- Main member of a child's tricycle; joins the steering head to the rear axle and carries the seat.
- Datum: floor under the rear axle, x forward, z up. All in the middle plane.
- Rear: a 10 mm axle crosses at x 0, z 115 and is welded in.
- Front: welded into a 60 mm head tube whose axis passes x 470, z 391 and leans back 8 degrees. A 25 mm steerer turns inside it.
- Seat: its underside is at z 365 from x 150 to about 210, and up to 10 mm higher behind that. Its nose then rises and lies on this part up to x 331, held by an M5 screw at x 321 with an 8 mm crush sleeve.
- A 12 mm cross tube, centred at x 201, z 347, rests on it and is welded.
- Load: 320 N anywhere on the seat; the wheelbase is 550 mm.
- One a year, used indoors.

A single tube can run from head to axle, so there is no joint under the rider. It is mild steel, which welds well, and one bend suits a single piece.

From the head it falls rearward at 9 degrees under the seat's nose. At x 236 it turns down to the axle on a 100 mm radius, and the cross tube lies on that bend. The front end stops 23 mm from the steering axis, 10 mm clear of the steerer. The rear end runs 16 mm past the axle's centre, so the 10.2 mm cross hole has metal all round.

The worst section is at the seat screw: 320 × 321 × 229 / 550 = 43 N m. Tube of 28 × 1.2 mm, less its holes, has about 438 mm³ there, which gives 98 MPa against a yield of 235. The upper wall is opened to 8.2 mm for the sleeve and the lower one only to 5.5 mm for the screw, so the sleeve can stand on it.

The model, in FreeCAD:

```python
"""Backbone."""

import FreeCAD as App
import Part
from FreeCAD import Vector
import math

WHEELBASE = 550
FRONT_R, REAR_R = 150, 115
RAKE = 8
FORK_LEAN, FORK_OFFSET = 7, 21  # the legs run forward from the crown, and their tips sweep further
STEER = 25
FRONT_TYRE_D = 18
AXLE_D = 10
BACKBONE_D, BACKBONE_WALL, BACKBONE_BEND = 28, 1.2, 100
SLEEVE_D = 8
BACKBONE_SLOPE, BACKBONE_KNEE_X, BACKBONE_TAIL = 9, 236, 16
BACKBONE_LEVEL, BACKBONE_START = 254, 23  # where it meets the steering axis, and how far from it the tube starts
NOSE_BOLT_X = 321
FORK_TOP = 207


def spot(place, *xyz):
    return place.multVec(Vector(*xyz))


STEERING_LINE = App.Placement(Vector(), App.Rotation(Vector(0, 1, 0), -RAKE))
WHEEL_LEAN = math.sin(math.radians(RAKE)) * math.sin(math.radians(STEER))
FRONT_AXLE_Z = FRONT_TYRE_D / 2 + (FRONT_R - FRONT_TYRE_D / 2) * math.sqrt(1 - WHEEL_LEAN**2)
CROWN_TILT = App.Rotation(Vector(0, 1, 0), -FORK_LEAN)
LEGS = App.Placement(Vector(), CROWN_TILT, Vector(0, 0, FORK_TOP))
STEERED = App.Placement(Vector(), App.Rotation(Vector(0, 0, 1), STEER))
STEERING = App.Placement(
    Vector(
        WHEELBASE - spot(STEERING_LINE * LEGS, FORK_OFFSET, 0, 0).x,
        0,
        FRONT_AXLE_Z - spot(STEERING_LINE * STEERED * LEGS, FORK_OFFSET, 0, 0).z,
    ),
    STEERING_LINE.Rotation,
)
REAR_AXLE = Vector(0, 0, REAR_R)
BACKBONE_ROOT = spot(STEERING, 0, 0, BACKBONE_LEVEL)
BACKBONE_WAY = Vector(-math.cos(math.radians(BACKBONE_SLOPE)), 0, -math.sin(math.radians(BACKBONE_SLOPE)))


def on_backbone(x):
    return BACKBONE_ROOT + BACKBONE_WAY * ((x - BACKBONE_ROOT.x) / BACKBONE_WAY.x)


BACKBONE_UP = Vector(BACKBONE_WAY.z, 0, -BACKBONE_WAY.x)
BACKBONE_DOWN = (REAR_AXLE - on_backbone(BACKBONE_KNEE_X)).normalize()
BACKBONE_PATH = [BACKBONE_ROOT + BACKBONE_WAY * BACKBONE_START, on_backbone(BACKBONE_KNEE_X), REAR_AXLE + BACKBONE_DOWN * BACKBONE_TAIL], [BACKBONE_BEND]
NOSE_BOLT = on_backbone(NOSE_BOLT_X)


def arcs(corners, radii):
    """Start, middle and end of the bend at each inner corner of a tube."""
    found = []
    for before, corner, after, radius in zip(corners, corners[1:], corners[2:], radii):
        a, b = (corner - before).normalize(), (after - corner).normalize()
        half = math.acos(a.dot(b)) / 2
        found.append((
            corner - a * (radius * math.tan(half)),
            corner + (b - a).normalize() * (radius * (1 / math.cos(half) - 1)),
            corner + b * (radius * math.tan(half)),
        ))
    return found


def centre_line(corners, radii):
    edges = []
    last = corners[0]
    for start, middle, end in arcs(corners, radii):
        if (start - last).Length > 0.01:
            edges.append(Part.LineSegment(last, start).toShape())
        edges.append(Part.Arc(start, middle, end).toShape())
        last = end
    edges.append(Part.LineSegment(last, corners[-1]).toShape())
    return Part.Wire(edges)


def bent_tube(corners, radii, d, wall):
    path = centre_line(corners, radii)

    def rod(radius):
        profile = Part.Wire([Part.Circle(corners[0], corners[1] - corners[0], radius).toShape()])
        return path.makePipeShell([profile], True, False)

    return rod(d / 2).cut(rod(d / 2 - wall))


tube = bent_tube(*BACKBONE_PATH, BACKBONE_D, BACKBONE_WALL)
tube = tube.cut(Part.makeCylinder(AXLE_D / 2 + 0.1, 2 * BACKBONE_D, REAR_AXLE - Vector(0, BACKBONE_D, 0), Vector(0, 1, 0)))
tube = tube.cut(Part.makeCylinder(5.5 / 2, 2 * BACKBONE_D, NOSE_BOLT - BACKBONE_UP * BACKBONE_D, BACKBONE_UP))
tube = tube.cut(Part.makeCylinder(SLEEVE_D / 2 + 0.1, BACKBONE_D, NOSE_BOLT, BACKBONE_UP))

result = tube
Part.show(result)
```
